Please design the shroud round the arm's turning base. It keeps rain and fingers off cables and bearing, and carries no load. Zero is the turret's axis at deck level.

Inside stand two metal cheeks, left and right. Their round ears, 56 mm in radius, sit on the shoulder's axis 168 mm up and reach from 31.5 to 96 mm out. Below 108 mm each cheek is two legs, 38 to 50 mm fore and aft of the axis, with outer faces at 93 mm. The feet's corners reach a radius of 107.6 mm. A flat cover plate lies on each side at 96 mm. Its M3 screws pass into the legs 44 mm fore and aft, 50 and 92 mm up.

Between the ears the arm's barrel comes down to 118 mm. Stay inside a radius of 120 mm. It has to go on after the arm is mounted. We build 60 robots a year.

The arm is already in place, so a closed drum can't be slipped on. I split it fore and aft into two halves that close round the cheeks with a 0.3 mm seam. Turned by 180° one half becomes the other, so there's only one piece to make.

It curves about two axes, upright in the skirt and level in the sweeps, carries nothing and is needed 120 times a year: too few for a mould, and wasteful to mill. It is sintered from PA12.

The outside radius is 112 mm with a 2.5 mm wall, which clears the feet's corners by 1.9. The skirt starts 2 mm above the deck. Between the ears the roof stops at 106, 12 mm under the arm's barrel. Beside them it sweeps up with a 48 mm radius to 150. The flat ends are 3 mm thick and lie between legs and cover plates, so the cover's own screws hold them. Openings follow the cheeks with 0.3 mm of play.

The part in CadQuery (millimetres):

```python
"""Turret."""

import math
import cadquery as cq


def grid(xs, ys):
    return [(x, y) for x in xs for y in ys]


CLEAR = {3: 3.4, 4: 4.5, 5: 5.5, 6: 6.6, 8: 9}
TURRET_R = 112
TURRET_FLAT = 96
DRUM_BOTTOM = 2
DRUM_TOP = 106
SHOULDER_Z, EAR_R, EAR_BLEND, SLOT_HALF = 168, 56, 48, 31.5
LEG_X, LEG_Y, ARCH_Z = (62, 93), (38, 50), 108  # each cheek stands on two legs
SHELL_SCREWS = grid((-44, 44), (50 - SHOULDER_Z, 92 - SHOULDER_Z))
DRUM_WALL = 2.5
DRUM_SEAM = 150
DRUM_PLAY = 0.3
EAR = cq.Plane(origin=(0, 0, SHOULDER_Z), xDir=(0, -1, 0), normal=(-1, 0, 0))


def drum(inset, flat):
    """Half of the turret's outside up to the seam, set in by a wall."""
    ear, spread, floor = EAR_R - inset, TURRET_R + 4, DRUM_TOP - inset - SHOULDER_Z
    blend = EAR_BLEND + inset
    barrel = (
        cq.Workplane("XY", origin=(0, 0, DRUM_BOTTOM))
        .circle(TURRET_R - inset)
        .extrude(DRUM_SEAM - DRUM_BOTTOM)
    )
    slot = cq.Workplane("XY", origin=(0, 0, SHOULDER_Z + floor)).box(
        2 * (SLOT_HALF + inset), 2 * spread, -floor, centered=(True, True, False)
    )
    return (
        cq.Workplane(EAR)
        .moveTo(DRUM_PLAY / 2, -SHOULDER_Z)
        .lineTo(spread, -SHOULDER_Z)
        .lineTo(spread, floor)
        .lineTo(ear + blend, floor)
        .tangentArcPoint((ear, floor + blend), relative=False)
        .lineTo(ear, 0)
        .lineTo(DRUM_PLAY / 2, 0)
        .close()
        .extrude(flat, both=True)
        .intersect(barrel)
        .cut(slot)
    )


def cheek_way():
    """Room for an ear and the arch between its legs, seen along the shoulder's axis."""
    arch = ARCH_Z - SHOULDER_Z - DRUM_PLAY
    ear, leg = EAR_R + DRUM_PLAY, LEG_Y[1] + DRUM_PLAY
    blend = 10 - DRUM_PLAY
    # centre of the blend between ear and leg
    x = leg + blend
    y = -math.sqrt((ear + blend) ** 2 - x**2)
    k = ear / (ear + blend)
    start = LEG_X[0] - DRUM_PLAY
    return (
        cq.Workplane(EAR)
        .workplane(offset=start)
        .moveTo(0, -SHOULDER_Z)
        .lineTo(LEG_Y[0], -SHOULDER_Z)
        .lineTo(LEG_Y[0], arch)
        .lineTo(leg, arch)
        .lineTo(leg, y)
        .tangentArcPoint((k * x, k * y), relative=False)
        .threePointArc((ear, 0), (0, ear))
        .close()
        .extrude(TURRET_FLAT - start)
    )


def make_turret():
    """Half of the drum, a shell that closes round the cheeks; its ends lie under the side covers."""
    way = cheek_way()
    shoulder = (
        cq.Workplane(EAR)
        .circle(EAR_R + DRUM_PLAY)
        .extrude(LEG_X[0] - DRUM_PLAY, both=True)
    )
    screws = (
        cq.Workplane(EAR)
        .pushPoints(SHELL_SCREWS)
        .circle(CLEAR[3] / 2)
        .extrude(TURRET_FLAT, both=True)
    )
    return (
        drum(0, TURRET_FLAT)
        .cut(drum(DRUM_WALL, LEG_X[1]))
        .cut(shoulder)
        .cut(way)
        .cut(way.mirror("YZ"))
        .cut(screws)
    )


result = make_turret()
```
